Design the door of an electrical cabinet that stands under a soil feeder in a greenhouse. It must keep out dust and splashes, and lie flush with the cabinet's front.

Datum: middle of the front bay at its lower edge, seen from outside.
- The bay is 490 mm wide. Motors hang in front of it, down to z = 368, and the door must swing 110° beneath them.
- A flat steel frame lies 12 mm behind the front face, for the door to shut on.
- The foam seal is 12 mm wide and 15 mm high when free; it seals at about 30% squeeze.
- Hinge screws, 4.2 mm tapping: x = 231, z = 46, 82, 317 and 353.
- Quarter-turn lock with a 22 mm barrel: x = -195, z = 182.
- Earth stud M5: x = 190, z = 120.
- Yearly need: 120.

A shallow pan does three jobs here. Its 12 mm rims stiffen the sheet, bring the face flush and stop on the frame behind. Inside a 1.52 mm skin that leaves 10.5 mm for the 15 mm foam, a squeeze of 30% however hard the lock pulls.

The pan is 484 x 362 mm. That gives 3 mm of gap at each side and puts its top at z = 365, 3 mm under the motors.

DC01 sheet is laser cut with all its holes and folded on four sides. The rims end 3.8 mm short of the corners, so the folds don't collide and nothing needs welding. The open corners don't leak into the cabinet, since the foam runs inside the rims.

The lock hole is 22.3 mm, and the hinge holes are 3.3 mm for the tapping screws. Powder coat covers the door except at the earth stud, where bare metal makes the contact.

The part in CadQuery (millimetres):

```python
"""Door."""

import cadquery as cq

PANEL = 1.21
SKIN = 1.52
CAB_L = 590
CAB_Z = 80
CAB_TOP = 595
TUBE = 50
POST_H = CAB_TOP - PANEL - CAB_Z
BAY_L = CAB_L - 2 * TUBE
BAY_H = POST_H - 2 * TUBE
BAY_Z = CAB_Z + TUBE
DOOR_GAP = 3
DOOR_LIP = 12
DOOR_L, DOOR_Z = BAY_L - 2 * DOOR_GAP, BAY_Z + DOOR_GAP
DOOR_TOPS = {"seeder": BAY_Z + BAY_H - DOOR_GAP, "feeder": 495}  # a feeder's door swings under its motors
HINGE_X = (BAY_L - DOOR_GAP) / 2
HINGE_ZS = (194, 465)
HINGE_DX = 12.5
HINGE_DZ = 18
LATCH_X = -195
LATCH_Z = 312
PANEL_HOLE = 22.3
DOOR_EARTH = (190, 250)


def folded(width, depth, t, span):
    """A sheet channel, span long in z, with its outer face at y = 0, its two legs toward -y and inner radius t."""
    outer = (
        cq.Workplane("XY")
        .box(width, depth, span, centered=(True, False, True))
        .edges("|Z and >Y")
        .fillet(2 * t)
    )
    inner = (
        cq.Workplane("XY")
        .box(width - 2 * t, depth - t, span, centered=(True, False, True))
        .edges("|Z and >Y")
        .fillet(t)
    )
    return outer.cut(inner).translate((0, -depth, 0))


def pan(xs, zs, depth, t):
    """A shallow box: its outer face is y = 0, and its four rims stand toward -y, with open corners."""
    gap = 2 * t + 0.8
    width, height = xs[1] - xs[0], zs[1] - zs[0]
    sides = folded(width, depth, t, height - 2 * gap)
    ends = folded(height, depth, t, width - 2 * gap).rotate((0, 0, 0), (0, 1, 0), 90)
    return sides.union(ends).translate(((xs[0] + xs[1]) / 2, 0, (zs[0] + zs[1]) / 2))


def make_door(kind):
    """Its face is y = 0 and looks toward +y; z = 0 is the floor."""
    return (
        pan((-DOOR_L / 2, DOOR_L / 2), (DOOR_Z, DOOR_TOPS[kind]), DOOR_LIP, SKIN)
        .copyWorkplane(cq.Workplane("XZ"))
        .pushPoints([(-LATCH_X, LATCH_Z)])
        .circle(PANEL_HOLE / 2)
        .cutBlind(SKIN)
        .pushPoints([(-DOOR_EARTH[0], DOOR_EARTH[1])])
        .circle(5 / 2)
        .cutBlind(SKIN)  # flush earth stud
        .pushPoints([(HINGE_DX - HINGE_X, z + dz) for z in HINGE_ZS for dz in (-HINGE_DZ, HINGE_DZ)])
        .circle(3.3 / 2)
        .cutBlind(SKIN)
    )


result = make_door("feeder")
```
